At an exoskeleton's ankle, webbing straps 25 or 30 mm wide and 1.5 mm thick are sewn to lugs that stand out of a round housing and take a pull of 100 N, at worst square to their flat side. Seen from the ankle's axis, each lug is gripped between a bracket and a cap, both of 35 mm radius, with the cap's bore at radius 24; one M3 screw passes through at radius 30.5, and the cap can be recessed to the lug's outline and thickness. Skin and socks touch the lugs, sweat reaches them, and eight on each of 50 machines make 400 a year.

A flat piece can do all of this: it is laser-cut from 3 mm 7075, tumbled until its edges are round, and anodised against sweat.

The slot is 32 mm wide, for the 30 mm strap, and 4.5 mm high. It starts 37 mm from the axis, 2 mm outside the housing. The bar beyond it is 5 mm wide. With 100 N square to its flat side from the narrower strap, taken as a beam on two supports, it sees 100 x (32 / 4 − 25 / 8) = 488 N mm on 7.5 mm³, or 65 MPa. The two cheeks beside the slot, 5 mm each, see 100 x 7 / 15 = 47 MPa. Both are far below the alloy's yield.

One screw alone would let the lug turn. So its root widens from 26 mm under the cap to 38 mm at the cap's rim, and to the full 42 mm just outside it, and the recess holds it by its slanted sides.

CAD program (build123d, mm):

```python
"""Strap lug. Stands out between bracket and cap; a strap is sewn round its bar."""

from build123d import *

WEB_ANKLE = 30
STRAP_R = 30.5
STRAP_LUG_T, STRAP_BAR_R, STRAP_BAR_W, STRAP_SLOT_W = 3, 44, 5, 4.5
STRAP_LUG_ROOT = [(25, 13), (31, 21)]  # the root spreads from under the cap to the width of the lug, which it reaches just outside the rim
METRIC = {2: (0.4, 2.4, 4.4), 3: (0.5, 3.4, 6.72), 4: (0.7, 4.5, 8.96), 5: (0.8, 5.5, 11.2), 6: (1, 6.6, 13.44)}
CUT = dict(mode=Mode.SUBTRACT)


def outline(corners):
    """A face from corners (x, y) or (x, y, radius)."""
    with BuildSketch() as sketch:
        points = [c[:2] for c in corners]
        area = sum(a[0] * b[1] - a[1] * b[0] for a, b in zip(points, points[1:] + points[:1]))
        Polygon(*(points if area > 0 else points[::-1]), align=None)
        for x, y, *radius in corners:
            if radius and radius[0]:
                fillet(sketch.vertices().sort_by_distance((x, y, 0))[0], radius[0])
    return sketch.sketch


def both_halves(half):
    return half + [(-x, *rest) for x, *rest in half[::-1]]


def panel(x0, y0, x1, y1, radius=0):
    return outline([(x0, y0, radius), (x1, y0, radius), (x1, y1, radius), (x0, y1, radius)])


def discs(points, diameter):
    with BuildSketch() as sketch:
        with Locations(*points):
            Circle(diameter / 2)
    return sketch.sketch


half, bar = WEB_ANKLE / 2 + 1, STRAP_BAR_R - STRAP_BAR_W / 2
(x0, y0), (x1, y1) = STRAP_LUG_ROOT
with BuildPart() as lug:
    with BuildSketch():
        add(outline([(x, y, r) for y, x, r in both_halves([(y0, x0, 2), (y1, x1, 4), (y1, bar + STRAP_BAR_W, 4)])]))
        add(panel(bar - STRAP_SLOT_W, -half, bar, half, 2), **CUT)
        add(discs([(STRAP_R, 0)], METRIC[3][1]), **CUT)
    extrude(amount=STRAP_LUG_T)

result = lug.part
```
